A sealed battery cell that fails can fill with gas. This part must let it out before the case splits, and stay tight for ten years until then.

- Opens once, outwards, at 0.4 to 0.8 MPa; it need not close again.
- No metal may fly off.
- Neighbour: an aluminium lid. Measured from the vent's centre, its hole is a slot with round ends, 26 x 15 mm. Below the hole is a seat of the same form, 30.04 x 19.04 mm and 0.5 mm deep. The part may not stand below the seat's mouth.
- The joint to the seat must be gas-tight and stay clear of whatever opens.
- The inner face meets electrolyte vapour.
- 2,000,000 a year, with little scatter in opening pressure.

The opening pressure has to come from one dimension that a press can hold. I take soft aluminium 1050, 0.5 mm thick to fill the seat, and coin a V score into its outer face. The score is struck to depth and then annealed, so work-hardening doesn't decide when it tears.

The score follows a 24 x 13 mm slot, which has 276 mm2 of area and 62.8 mm of edge. With 0.05 mm left, and annealed metal shearing at about 55 MPa, it tears near 55 x 0.05 x 62.8 / 276 = 0.63 MPa. Folding the hinge adds 0.02, so the vent opens near 0.65 MPa. At 0.04 or 0.06 mm left it would be 0.52 or 0.77, still in the band. This is an estimate, to be tested by bursting samples.

Over 10 mm of one long side the score is interrupted and the full 0.5 mm is left, for the flap to fold there and stay on. This hinge shears at 55 x 0.5 x 10 = 275 N, while 0.77 MPa pushes the flap with 213 N. With only 0.2 mm left over 8 mm it would shear at 55 x 0.2 x 8 = 88 N, against 174 N at 0.63 MPa, and the flap might fly off. The flap turns about the hinge, where a score would have no leverage, so the 62.8 mm still hold in the sum above. Folding the hinge at about 60 MPa takes 60 x 10 x 0.5 x 0.5 / 4 = 38 N mm, which adds 38 / (276 x 6.5) = 0.02 MPa to the opening pressure. The burst samples must also show that the flap stays on. Outside the score a flat rim more than 2.5 mm wide remains for a laser weld.

The part in build123d (millimetres):

```python
"""Burst disc."""

from math import radians, tan
from build123d import *

DISC_L, DISC_W, DISC_T = 30, 19, 0.5
SCORE_L, SCORE_W, SCORE_FLAT, SCORE_FLANK = 24, 13, 0.1, 30
SCORE_LEFT, HINGE_L = 0.05, 10  # annealed metal under the score: it tears when the cell's pressure reaches 0.52 to 0.77 MPa

with BuildPart() as disc:
    with BuildSketch():
        SlotOverall(DISC_L, DISC_W, rotation=90)
    extrude(amount=DISC_T)
    depth = DISC_T - SCORE_LEFT
    mouth = SCORE_FLAT + 2 * depth * tan(radians(SCORE_FLANK))
    with BuildSketch(Plane.XY.offset(DISC_T)):  # outer flank of the V score
        SlotOverall(SCORE_L + mouth, SCORE_W + mouth, rotation=90)
    extrude(amount=-depth, taper=SCORE_FLANK, mode=Mode.SUBTRACT)
    with BuildSketch(Plane.XY.offset(SCORE_LEFT)):  # the flap inside it
        SlotOverall(SCORE_L - SCORE_FLAT, SCORE_W - SCORE_FLAT, rotation=90)
    extrude(amount=depth, taper=SCORE_FLANK)
    with Locations((SCORE_W / 2, 0, DISC_T / 2)):  # fills the score, so that the flap folds open about this length
        Box(2 * mouth, HINGE_L, DISC_T)

result = disc.part
```
